The 75 mm stator core of a six-pole servo motor is built from these sheets, 750,000 a year. The rotor turns inside on the common axis: 60.5 mm across, 60.7 mm at its end lips, needing at least 0.35 mm of clearance, with a gap field of about 0.8 T over 50° of each 60° pole, at up to 225 Hz. Outside, the core is shrunk into an aluminium bore of 104.0 mm and must hold when hot. A 4 mm dowel reaches 1.5 mm inside that bore and sets the core's angle. The winding has 36 coil sides, 10° apart, each of forty 0.71 mm wires inside 0.25 mm film and closed by a wedge.

At 225 Hz, thin insulated sheet keeps eddy losses down: M400-50A, 0.5 mm, blanked in a progressive die.

The 61.5 mm bore leaves 0.5 mm over the rotor and 0.4 mm over its lips. Teeth have parallel sides, 2.8 mm wide, so their flux density stays even: 0.8 T x 5.37 mm pitch / 2.8 = 1.5 T. The slots between them widen outward and end round, which suits folded film. A 1.8 mm mouth lets the wires in.

Behind the slots 7.8 mm of yoke remain. Half a pole's flux gives 0.8 x 13.4 / 7.8 = 1.4 T there.

The rim is 104.2 mm, for 0.2 mm of shrink fit. A notch 4.2 mm wide and 2.3 mm deep takes the dowel. Behind it the yoke narrows to 5.5 mm and reaches about 1.9 T, a local saturation that I accept at one slot of 36.

The model, in FreeCAD:

```python
"""Stator lamination."""

import math
import FreeCAD as App
import Part
from FreeCAD import Vector

REGISTER_D = 104
SHEET = 0.5
STATOR_BORE, SHRINK_FIT = 61.5, 0.2  # the housing is shrunk on at 170 C, and still grips by 0.07 at 130 C
DOWEL_NOTCH = (4.2, 2.2)
SLOTS = 36
TOOTH, SLOT_MOUTH, SLOT_INNER, SLOT_OUTER = 2.8, 1.8, 33, 42  # the last two: centres of the slot's round ends
SLOT_PITCH = 360 / SLOTS


def polar(radius, angle):
    return Vector(radius * math.cos(math.radians(angle)), radius * math.sin(math.radians(angle)), 0)


def slot_radius(centre):
    """Half the slot's width at that distance from the axis; the teeth have parallel sides."""
    return centre * math.sin(math.radians(SLOT_PITCH / 2)) - TOOTH / 2


def slot_section():
    """The first slot, along +x, with round ends."""
    side = 90 + SLOT_PITCH / 2
    near, far = slot_radius(SLOT_INNER), slot_radius(SLOT_OUTER)
    a, b = Vector(SLOT_INNER, 0, 0) + polar(near, side), Vector(SLOT_OUTER, 0, 0) + polar(far, side)
    c, d = Vector(b.x, -b.y, 0), Vector(a.x, -a.y, 0)
    return Part.Face(Part.Wire([
        Part.LineSegment(a, b).toShape(),
        Part.Arc(b, Vector(SLOT_OUTER + far, 0, 0), c).toShape(),
        Part.LineSegment(c, d).toShape(),
        Part.Arc(d, Vector(SLOT_INNER - near, 0, 0), a).toShape(),
    ]))


def open_slot():
    slot = slot_section().extrude(Vector(0, 0, SHEET))
    length = SLOT_INNER - STATOR_BORE / 2 + 0.8
    mouth = Part.makeBox(length, SLOT_MOUTH, SHEET, Vector(SLOT_INNER - length, -SLOT_MOUTH / 2, 0))
    return slot.fuse(mouth).removeSplitter()


def dowel_notch():
    width, depth = DOWEL_NOTCH
    notch = Part.makeBox(width, depth + 0.8, SHEET, Vector(-width / 2, REGISTER_D / 2 - depth, 0))
    return notch.makeFillet(0.3, [e for e in notch.Edges if e.BoundBox.ZLength > SHEET / 2])


lamination = Part.makeCylinder((REGISTER_D + SHRINK_FIT) / 2, SHEET)
lamination = lamination.cut(Part.makeCylinder(STATOR_BORE / 2, SHEET))
slot = open_slot()
slots = [slot.rotated(Vector(0, 0, 0), Vector(0, 0, 1), i * SLOT_PITCH) for i in range(SLOTS)]
lamination = lamination.cut(slots + [dowel_notch()])

result = lamination.removeSplitter()
Part.show(result)
```
